- Keeps a lift arm on the end of its drive shaft, on a pipe crawler.
- Arm: aluminium, with an 8 mm square hole. Its inner face rests on a shoulder of the shaft.
- Shaft: the square end stops 0.3 mm below the arm's outer face, which is the datum. An M4 thread runs down its centre.
- Screw: M4 cap screw with a 7 mm head.
- The joint must have no end play and must come apart for service.
- Clamp force: about 2,000 N.
- Exposed to sewage and to hands.
- 600 a year.

The shaft ends below the arm's face, so a flat disc under the screw pulls on the arm alone and takes up all end play.

- **Outside:** 19 mm. The square hole measures 11.3 mm across its corners, so almost 4 mm of the disc still bears beyond them. The contact area is 283 − 64 = 219 mm², and 2,000 N gives 9 MPa on the aluminium.
- **Thickness:** 2 mm, to bridge from the screw's 7 mm head to the edge of the hole.
- **Hole:** 4.5 mm, plain clearance for M4.
- **Edge:** a 0.5 mm bevel on the outer side only, which keeps the full face on the arm. Tumbling takes off the burrs.

I turn it from 316 bar, since it stays wet and no plating can wear off.

The part in CadQuery (millimetres):

```python
"""Shaft washer."""

import cadquery as cq

CLEAR = {1.6: 1.8, 2: 2.4, 2.5: 2.9, 3: 3.4, 4: 4.5, 5: 5.5, 6: 6.6}
SHAFT_WASHER_D, SHAFT_WASHER_T = 19, 2

result = (
    cq.Workplane("XY")
    .circle(SHAFT_WASHER_D / 2)
    .circle(CLEAR[4] / 2)
    .extrude(SHAFT_WASHER_T)
    .faces(">Z")
    .edges(cq.selectors.RadiusNthSelector(-1))
    .chamfer(0.5)
)
```
